A walking robot's hip drive lies across the leg under a bridge. This part closes the drive's inner end and carries the idle side of the thigh.

Datum: the hip axis, and the plane of the drive's rear cover. Distances run outward from it.

- Bridge: its end face lies in the datum plane, 64 mm wide and 14 high, centred 79 mm above the axis. It has M5 threads at ±11 and ±24 mm and a 4 mm dowel in the middle.
- Drive cover: 125 mm across, with a central boss 52 mm across and 1.5 high. Eight M2.5 cap heads, 2.5 high, stand on a 120 mm circle, one straight up.
- A plug, 21 × 9 mm, stands 10 mm out on the axis and needs shielding.
- Thigh plate: its near face is at 8 mm. Its bearing, 30 × 42 × 7, starts there and must be free to slide axially on this part.
- Load: 2.7 kN radially at the bearing. The thigh swings 90° each way.
- People touch it.
- 20 a year.

The part has to reach from the bridge to a bearing on the hip axis within 8 mm of depth, so it is a 7 mm cheek with a short hollow trunnion in one piece.

The radial load acts 8 mm from the cheek's middle plane: 2.7 kN × 8 mm = 22 N m. Just below the bridge the cheek is 76 mm wide, which gives 35 MPa. 7075-T6 carries that easily.

It is milled from plate from both faces. A recess 52 mm across and 1.6 deep centres it on the cover's boss, and eight notches 3 mm deep clear the screw heads. Four countersunk holes match the bridge. The dowel hole is reamed together with the bridge's before the dowel goes in, with the cheek sitting on the boss, because boss and dowel both fix its height.

The trunnion is 29.98 mm across, so the bearing slides on it. Its 23 mm bore clears the plug and surrounds it. No shoulder stands behind the bearing's inner ring: one that ended at 8 mm, just where the bearing starts, would leave it no room to slide inward, and a thigh that came out a tenth too narrow would load it sideways. With the trunnion 29.98 mm across right from the cheek's face at 7 mm, the bearing has 1 mm. The edges are tumbled for the hands that meet them, then the part is anodised.

The part in CadQuery (millimetres):

```python
"""Inner hip cheek. Centred on the boss of the pitch drive's cover. Its hollow trunnion carries the inner thigh plate and shields the drive's plug.

The hip axis runs along x at y = 0, z = -135, with z up. The plane of the drive's rear cover is x = -41, and outward is -x."""

import math
import cadquery as cq

HIP_DROP = 135
SLIP = 0.04
END_PLAY = 0.1
BEARING_BORE, BEARING_WIDTH = 30, 7  # 6806
LEG_WALL = 5
MOTOR_OUTER = 115
DRIVE_OUTER = MOTOR_OUTER + 2 * LEG_WALL
DRIVE_LENGTH = 82
NOSE = {"Pitch": 8, "Yaw": 9}  # the output face stands so far before the housing
SOCKET_HOLE = 23
COVER_BOSS = 52
COVER_BOSS_T = 1.5
CRADLE_FLOOR = -40
BRIDGE_Z = CRADLE_FLOOR - NOSE["Yaw"]
BRIDGE_T, BRIDGE_L = 14, 64
BRIDGE_SCREWS = [(y, 0) for y in (-24, -11, 11, 24)]
FORK_X, CHEEK_T = DRIVE_LENGTH / 2, 7
THIGH_X = FORK_X + NOSE["Pitch"]

hip = (0, 0, -HIP_DROP)
bridge = (0, 0, BRIDGE_Z - BRIDGE_T / 2)

# The flanks run from the bridge's corners tangentially into the round of the drive
radius = DRIVE_OUTER / 2
rise = BRIDGE_Z + HIP_DROP
tangent = math.atan2(rise, BRIDGE_L / 2) - math.acos(radius / math.hypot(BRIDGE_L / 2, rise))
ty, tz = radius * math.cos(tangent), radius * math.sin(tangent) - HIP_DROP

cheek = (
    cq.Workplane("YZ", origin=(-FORK_X, 0, 0))
    .moveTo(BRIDGE_L / 2, BRIDGE_Z)
    .lineTo(-BRIDGE_L / 2, BRIDGE_Z)
    .lineTo(-ty, tz)
    .threePointArc((0, -HIP_DROP - radius), (ty, tz))
    .close()
    .extrude(-CHEEK_T)
)

# Countersunk M5 screws and a dowel for the bridge
cheek = cheek.faces("<X").workplane(origin=bridge).pushPoints(BRIDGE_SCREWS).cskHole(5.5, 2.24 * 5, 90)
cheek = cheek.faces("<X").workplane(origin=bridge).hole(4)

# this bearing floats, with no shoulder behind it; the drive's own locates the thigh
trunnion = (
    cq.Workplane("YZ", origin=(-FORK_X, 0, -HIP_DROP))
    .circle((BEARING_BORE - SLIP / 2) / 2)
    .extrude(-(THIGH_X + BEARING_WIDTH - FORK_X))
)
cheek = cheek.union(trunnion)
cheek = cheek.faces("<X").workplane(origin=hip).hole(SOCKET_HOLE)
cheek = cheek.faces(">X").workplane(origin=hip).circle(COVER_BOSS / 2).cutBlind(-(COVER_BOSS_T + END_PLAY))

# room for the cover's screw heads
pocket = (
    cq.Workplane("XY", origin=(-FORK_X - 3, MOTOR_OUTER / 2 - 1, -HIP_DROP - 3.5))
    .box(3, LEG_WALL + 4.5, 7, centered=False)
    .edges("|X")
    .fillet(3.2)
)
for angle in range(0, 360, 45):
    cheek = cheek.cut(pocket.rotate(hip, (1, 0, -HIP_DROP), angle))

result = cheek
```
